In a drone's pesticide pump the motor drives the impeller by magnets, through a wall that must never leak; 40,000 a year. Measured from the pump housing's back face toward the motor, the impeller's magnet is 21 mm across and its hub ends at 20.7 mm; the motor's magnet cup is 28 mm in bore, begins at 7 mm and has its floor at 31 mm. A fixed 6 mm spindle for the impeller ends at 28 mm, with a flat on its last 7 mm, and must not turn. The housing is 63.4 mm across, has an O-ring of 55 × 2 mm in its face and three M4 screws on a 70 mm circle; a 4 mm plate with a 44 mm hole lies between wall and motor, from 3 to 7 mm. The pressure is 2.5 bar.

The wall has to be thin between the magnets, stiff, and proof against pesticide. A metal one would heat up from eddy currents, so I mould it in PP-GF30.

It is a flange with a closed well. The well's bore is 23 mm, 1 mm clear of the inner magnet all round. Its wall is about 1.6 mm, which leaves at least 0.6 mm to the outer magnets. At 2.5 bar the hoop stress is 0.25 × 11.5 / 1.6 = 1.8 MPa. The floor lies at 21 mm, just past the hub. It is flat and 2 mm thick, so it bends, with about 0.75 × 0.25 × (11.5 / 2)² = 6.2 MPa at its rim. A crack could start in a sharp corner, so the well's inside corner at the floor, its outside corner at the flange and the corner where the spindle's socket stands on the floor all have a 1 mm radius; magnets and hub leave room for it.

Behind the floor, a blind socket takes the spindle over 7 mm. It is 0.07 mm tight and has a flat, so the spindle can't turn. It ends at 30 mm, 1 mm short of the motor's cup.

The flange is 3 mm thick and smooth where the O-ring seals. Three lugs carry the screws outside the seal. The gate is at the well's end, so plastic flows evenly down the thin wall.

The part in CadQuery (millimetres):

```python
"""Pump cup. Shuts the wet side off from the motor; the magnets drive through its well.
z = 33 is the housing's back face, and +z points to the motor."""

import math
import cadquery as cq

CLEARANCE = {3: 3.4, 4: 4.5, 5: 5.5, 6: 6.6, 8: 9}


def sin(degrees):
    return math.sin(math.radians(degrees))


def cos(degrees):
    return math.cos(math.radians(degrees))


def polar(radius, degrees, about=(0, 0)):
    return (about[0] + radius * cos(degrees), about[1] + radius * sin(degrees))


def ring_of(radius, count, start=0):
    return [polar(radius, start + 360 * k / count) for k in range(count)]


PLASTIC_PRESS = 0.07
VOLUTE_D = 63.4
VOLUTE_Z = (14, 33)
PUMP_SCREWS = ring_of(35, 3, 60)
CUP_T = 3
WELL_D = 23
WELL_END = 54
SPINDLE_D = 6


def spun(profile):
    """The outline (radius, height), revolved about the z axis."""
    return cq.Workplane("XZ").polyline(profile).close().revolve(360, (0, 0, 0), (0, 1, 0))


def spindle_flat():
    return (
        cq.Workplane("XY", origin=(0, 0, WELL_END))
        .center(SPINDLE_D / 2 + 0.2, 0)
        .rect(2, 6)
        .extrude(7)
    )


z, r, seat = VOLUTE_Z[1], WELL_D / 2, (SPINDLE_D - PLASTIC_PRESS) / 2

part = spun([(r + 0.3, z), (VOLUTE_D / 2, z), (VOLUTE_D / 2, z + CUP_T), (r + 1.9, z + CUP_T), (r + 1.6, WELL_END + 2), (5.5, WELL_END + 2),
             (5.3, WELL_END + 9), (0, WELL_END + 9), (0, WELL_END + 7), (seat, WELL_END + 7), (seat, WELL_END), (r, WELL_END)])

# The corners at flange, socket and floor are rounded, so that no crack starts there
corners = (r + 1.9, 5.5, r)
part = (
    part.edges("%CIRCLE")
    .filter(lambda e: any(abs(e.radius() - c) < 0.01 for c in corners))
    .fillet(1)
)
part = part.union(spindle_flat())

flange = cq.Workplane("XY", origin=(0, 0, z)).pushPoints(PUMP_SCREWS)
part = part.union(flange.circle(9.5 / 2).extrude(CUP_T))
part = part.cut(flange.circle(CLEARANCE[4] / 2).extrude(CUP_T))

result = part
```
